Three of these hold a sheet-metal cable-chain trough beside a steel upright.

- Datum: the upright's side face, and the trough's back plane, which is square to it.
- Upright: 10 mm wall, reaching 132 mm behind the back plane. M8 threads in the side face, 35 and 75 mm behind the plane, at one height.
- Trough: 2 mm mild steel, 156 mm wide, its centre 127 mm out from the face; the back is flat for 140 mm. It stays on its hangers for good.
- Load: trough, chain and cables weigh 25 kg, and one hanger may carry it all. The pull is down along the upright.
- The upright travels, starting at 2 m/s².
- Indoors. 60 a year.

The load hangs 127 mm out from the upright and pulls down along it. An angle set on edge takes that best, so I bend one from 5 mm S235 strip, 60 mm high. It is laser-cut, welded to the trough and powder-coated with it.

If one hanger carries all 25 kg, the bending is 245 N x 0.127 m = 31 N m. On edge, the 5 x 60 section has 3,000 mm³, so the stress in the arm is 10 N/mm². The leg is worse off, as the same 31 N m twists it between the bend and the screws. Against twist the section has only 60 x 5² / 3 = 500 mm³, so the shear stress is about 62 N/mm². S235 yields in shear at about 135 N/mm², so the leg holds.

The arm reaches 190 mm out. That puts it behind 141 of the trough's 156 mm and ends on the flat of its back, where it can be welded. The other leg lies 90 mm along the upright's face, with two 9 mm holes for M8 screws. The first hole is 35 mm from the arm's face, so a screw head clears the bend.

CAD program (build123d, mm):

```python
"""Trough hanger: x = 0 is the upright's side face, z = 350 the trough's back plane, and y runs up the upright from the hanger's middle."""

from collections import namedtuple
from build123d import *

Tube = namedtuple("Tube", "w h wall r")
Holes = namedtuple("Holes", "points way d depth pitch blind head sink cone ream", defaults=(0, False, 0, 0, 0, False))
RIGHT = (1, 0, 0)
CLEARANCE = {3: 3.4, 4: 4.5, 5: 5.5, 6: 6.6, 8: 9, 10: 11, 12: 13.5}  # ISO 273
RUN_OUT = 3  # pitches of drilled hole under a blind thread


def pair(half, middle=0):
    return [middle - half, middle + half]


def grid(xs, ys, zs):
    xs, ys, zs = (v if isinstance(v, (list, tuple)) else [v] for v in (xs, ys, zs))
    return [(x, y, z) for x in xs for y in ys for z in zs]


def clear(m, points, way, depth):
    return Holes(points, way, CLEARANCE[m], depth)


SEAT_T = 3
UPRIGHT = Tube(200, 100, 10, 15)
Y_FACE = 70
UPRIGHT_SEAT = UPRIGHT.h / 2 + SEAT_T
UPRIGHT_X = Y_FACE - UPRIGHT_SEAT
UPRIGHT_LEFT = UPRIGHT_X - UPRIGHT.h / 2
TROUGH_X = -160
TROUGH_W = 156
TROUGH_Z = 350
HANGER_T = 5
HANGER_W = 60
HANGER_LEG = 90
HANGER_SCREW_ZS = (275, 315)
HANGER_HOLES = clear(8, grid(-HANGER_T, 0, HANGER_SCREW_ZS), RIGHT, HANGER_T)
CUT = Mode.SUBTRACT
SINKING = (Align.CENTER, Align.CENTER, Align.MAX)
ACROSS = {"X": Plane.YZ, "Y": Plane.ZX, "Z": Plane.XY}


def facing(point, way):
    return Plane(origin=point, z_dir=way).location


def draw(sketch, start, end, axis="Z", mode=Mode.ADD):
    extrude(ACROSS[axis].offset(start) * sketch, amount=end - start, dir=ACROSS[axis].z_dir, mode=mode)


def drill(*patterns):
    for holes in patterns:
        with Locations(*[facing(point, -Vector(holes.way)) for point in holes.points]):
            Cylinder(holes.d / 2, holes.depth, align=SINKING, mode=CUT)
            if holes.head:
                Cylinder(holes.head / 2, holes.sink, align=SINKING, mode=CUT)
            if holes.cone:
                Cone(holes.d / 2, holes.cone / 2, (holes.cone - holes.d) / 2, align=SINKING, mode=CUT)
            if holes.blind:
                Cylinder((holes.d - holes.pitch) / 2, holes.depth + RUN_OUT * holes.pitch, align=SINKING, mode=CUT)


def polygon(corners):
    """Corners are (x, y) or (x, y, radius)."""
    with BuildSketch() as outline:
        with BuildLine():
            Polyline(*[c[:2] for c in corners], close=True)
        make_face()
        for x, y, radius in (c for c in corners if len(c) == 3):
            fillet(outline.vertices().sort_by_distance((x, y, 0))[0], radius)
    return outline.sketch


def folded(line, t, radii=None):
    """The section of a bent sheet that lies to the left of the line; its inside radii are t unless given."""
    points = [Vector(*p) for p in line]
    normals = [(b - a).normalized().rotate(Axis.Z, 90) for a, b in zip(points, points[1:])]
    near, far = [line[0]], [tuple(points[0] + normals[0] * t)[:2]]
    for point, a, b, r in zip(points[1:], normals, normals[1:], radii or [t] * len(line)):
        left, mitre = a.cross(b).Z > 0, point + (a + b) * (t / (1 + a.dot(b)))
        near.append((point.X, point.Y, r + t * left))
        far.append((mitre.X, mitre.Y, r + t * (not left)))
    return polygon(near + [line[-1], tuple(points[-1] + normals[-1] * t)[:2]] + far[::-1])


reach = TROUGH_X - TROUGH_W / 2 + 15 - UPRIGHT_LEFT
with BuildPart() as hanger:
    draw(folded([(TROUGH_Z, reach), (TROUGH_Z, 0), (TROUGH_Z - HANGER_LEG, 0)], HANGER_T), *pair(HANGER_W / 2), "Y")
    drill(HANGER_HOLES)

result = hanger.part
```
